Water spun out of compressed air collects in this vessel, and the user must see its level through 9.5 mm wide windows in a metal guard. Depths count from the guard's rim: the guard is 45 mm inside there and narrows by 0.9° per side to a flat, load-bearing floor at 118 mm; above the rim, the body has a 46.2 mm sealing bore, straight from 3 to 7.5 mm up, for an O-ring of 43 x 2 mm. An M18 drain with a 25 mm flange passes through the bottom, its flange at 114.5 mm sealing on an 18 x 1.5 mm O-ring; inside, a 37.6 mm swirl disc sits at the rim and a 34.4 mm baffle ends at 63.5 mm, with at least 40 cm³ of water below it. Pressure reaches 16 bar, pushing down with 2,680 N, at -10 to 60 °C; plan for 60,000 a year.

A see-through vessel at 16 bar calls for a tough clear plastic, hence polycarbonate, injection moulded. It is fed through the drain's hole, so the wall fills evenly all round and has no weld line.

The bowl stands on the guard's floor instead of hanging by its rim. The 2,680 N then presses on about 730 mm², or 3.7 MPa, and the wall isn't stretched lengthwise. To make sure of that, the wider head begins 1 mm above the guard's rim and never touches it.

The wall is 3 mm and follows the guard's taper with 0.3 mm of play. The weakest ring is the O-ring groove, with 2.2 mm left: 1.6 × 19.3/2.2 = 14 MPa. Corners at the floor are rounded, 3 mm inside and 2.5 mm outside.

Under the baffle there is π × 17.8² × 51 mm = 51 cm³, less a little for the drain. A recess 1.2 mm deep in the floor squeezes the drain's O-ring by a fifth.

CAD program (build123d, mm):

```python
"""Bowl. Origin: the guard's rim. It stands on the guard's floor, which takes the end load of the pressure."""

from math import radians, tan
from build123d import *

LEAD_IN = 0.5
SMALL_GLAND, SMALL_GROOVE_W = 1.2, 2  # for O-rings of 1.5 cord
GUARD_BORE = 45
GUARD_FLOOR = 118
CORE_DRAFT = 0.9
BOWL_WALL, BOWL_PLAY, BOWL_FLOOR, BOWL_HOLE = 3, 0.3, 114.5, 18.5
BOWL_TOP, BOWL_HEAD_D, BOWL_RING, BOWL_RING_AT, BOWL_GROOVE_W = 7, 45.9, (43, 2), 4.75, 2.5  # above the guard's rim
COLLAR_RING = (18, 1.5)


def section(*corners, plane=Plane.XZ):
    """A closed outline from corners (radius, height); a third number rounds that corner."""
    with BuildSketch() as outline:
        with BuildLine():
            Polyline(*[corner[:2] for corner in corners], close=True)
        make_face()
        for x, y, radius in (corner for corner in corners if len(corner) == 3):
            fillet(outline.vertices().sort_by_distance((x, y, 0))[0], radius)
    return plane * outline.sketch


def lean(length, degrees=0.6):
    """How far a drafted wall moves over its length."""
    return length * tan(radians(degrees))


def ring_groove(above, root, below, level, width=SMALL_GROOVE_W):
    """Corners of an O-ring's groove, from top to bottom, between lands of two radii."""
    return [(above, level + width / 2), (root, level + width / 2), (root, level - width / 2), (below, level - width / 2)]


def bore_radius(depth):
    """Inside of the guard at a depth under its rim; the bowl follows it."""
    return GUARD_BORE / 2 - lean(depth, CORE_DRAFT)


head, hole, gland = BOWL_HEAD_D / 2, BOWL_HOLE / 2, COLLAR_RING[0] / 2 + SMALL_GROOVE_W
outer, inner = (lambda depth: bore_radius(depth) - BOWL_PLAY), (lambda depth: bore_radius(depth) - BOWL_PLAY - BOWL_WALL)
with BuildPart() as bowl:
    revolve(section((inner(-BOWL_TOP), BOWL_TOP), (head - LEAD_IN, BOWL_TOP), (head, BOWL_TOP - LEAD_IN),
                    *ring_groove(head, BOWL_RING[0] / 2, head, BOWL_RING_AT, BOWL_GROOVE_W), (head, 2), (outer(-1), 1, 1),
                    (outer(GUARD_FLOOR), -GUARD_FLOOR, 2.5), (hole, -GUARD_FLOOR), (hole, -BOWL_FLOOR - SMALL_GLAND),
                    (gland, -BOWL_FLOOR - SMALL_GLAND, 0.3), (gland + 0.05, -BOWL_FLOOR), (inner(BOWL_FLOOR), -BOWL_FLOOR, 3)))

result = bowl.part
```
